- A chain idler on a duct crawler is adjusted up and down, then locked by its own M4 screw from outside. This piece is what the screw pulls on.
- It slides in a blind, upright slot in an aluminium plate. Depths from the plate's outer face: lips 0 to 2 mm, 6.2 mm apart; chamber 2 to 4.5 mm, 10 mm wide; then a 5 mm groove for the screw's tip, down to 6.2 mm.
- The slot's upper end is round. Its lower end is open, and a cover closes it 7 mm below the idler's lowest position.
- The idler's 12 mm base sits on the plate's outer face. The screw's tip reaches 5.5 mm below that face.
- The chain pushes the idler down the slot with up to 182 N, at the upper end of its travel.
- It must not turn while the screw is tightened.
- Damp and dust; 240 a year.

The lock works by pinching the slot's lips between this nut and the idler's base. The neck therefore rises only 1.7 mm into the 2 mm lips. If it stood flush or proud, the base would clamp on the nut and the idler would slide.

The body is 9.6 mm wide and 2.3 mm thick, a loose fit in its chamber. The neck is 6 mm wide with straight sides 4.4 mm long, which stop it turning. Body and neck together give the M4 thread 4 mm.

An M4 screw tightened to 1.5 N m clamps with about 1.5/(0.2 x 0.004) = 1,900 N. At a friction of 0.15 on two faces that holds 560 N, against 182 N.

The body is 14 mm long, so at the idler's lowest position its end rests on the cover. Both ends are round to suit the slot.

I mill it from 303, which doesn't rust into the aluminium slot and holds a thread that is often used.

CAD program (CadQuery, mm):

```python
"""Tensioner nut. Its shoulders lie at z = 0, 2 mm below the plate's outer face; +z points out of the plate, and y runs up the slot."""

import cadquery as cq

FRAME_Z, FRAME_H = 37, 29  # the slotted plate: its middle's height above the ground, and its own height
COVER_TOP = FRAME_Z - FRAME_H / 2
TENSION_RANGE = (29.5, 41.5)
T_NUT_W, T_NUT_NECK, T_NUT_T, T_NUT_RISE = 9.6, 6, 2.3, 1.7
T_NUT_STRAIGHT = 2 * (TENSION_RANGE[0] - COVER_TOP) - T_NUT_W

nut = (
    cq.Workplane("XY")
    .slot2D(T_NUT_STRAIGHT + T_NUT_W, T_NUT_W, 90)
    .extrude(-T_NUT_T)
    .faces(">Z")
    .workplane()
    .slot2D(T_NUT_STRAIGHT + T_NUT_NECK, T_NUT_NECK, 90)
    .extrude(T_NUT_RISE)
    .faces(">Z")
    .workplane()
    .hole(4)
)

result = nut
```
